- 400 a year are needed, one for each robot arm.
- Four cables (Ø7, 6, 4.5 and 4; together Ø14) pass through a hollow shaft that spins at up to 2,170 rpm. This part lies between them and the shaft.
- Datum: the shoulder at the bottom of its seat in the forearm's collar. Distances run rearward on the common axis.
- Collar seat: Ø22.05, from 0 to 9 mm. The opening beyond the shoulder is Ø19. The part is fixed here and turns with the collar, ±180° at up to 43 rpm.
- Hollow shaft: bore Ø24, from 21 to 232 mm. It must never be touched.
- Rear support: a fixed acetal guide with a seat of Ø22.2, from 234 to 238 mm, and an opening of Ø19 behind it. The part turns in this seat and must not be squeezed endwise.
- Side load from the cables: 20 N at mid-length.
- Nothing may chafe the cables, which twist and slide a little.

Both seats are round and in line, so this is a straight tube, sawn to length and deburred. Ø22 slips into the collar with 0.05 mm of play for retaining compound, and turns in the guide with 0.2 mm. Drawn tube can be 0.1 mm over size: it still turns in the guide, but does not enter the collar, so the front 9 mm of any such tube must be polished down to Ø22. It clears the spinning shaft by 1 mm all round.

A 1 mm wall leaves a 20 mm bore for the Ø14 bundle. The Ø19 openings at both ends then stand 0.5 mm inside the bore, so the cables never meet a sawn edge.

The length is 237.5 mm: hard against the collar's shoulder, 3.5 mm into the guide, and 0.5 mm short of its floor.

Drawn 304 stainless is smooth and can run bare in acetal without rusting. Over the 225 mm between supports, 20 N bends it about 0.01 mm, far less than the gap to the shaft.

The part in FreeCAD (millimetres):

```python
"""J4 sleeve."""

import FreeCAD as App
import Part
from FreeCAD import Vector

FOREARM = 690
J4_SLEEVE = (22, 1, 76.5)
SLEEVE_LIP = 2
COLLAR_FRONT = 523
TUBE_SPIGOT = (94, 3)
J4_SLEEVE_START = COLLAR_FRONT + TUBE_SPIGOT[1] + 1 + SLEEVE_LIP
J4_SLEEVE_LENGTH = FOREARM + J4_SLEEVE[2] - J4_SLEEVE_START


def drawn_tube(d, wall, length):
    outer = Part.makeCylinder(d / 2, length)
    bore = Part.makeCylinder(d / 2 - wall, length)
    return outer.cut(bore)


result = drawn_tube(*J4_SLEEVE[:2], J4_SLEEVE_LENGTH)
Part.show(result)
```
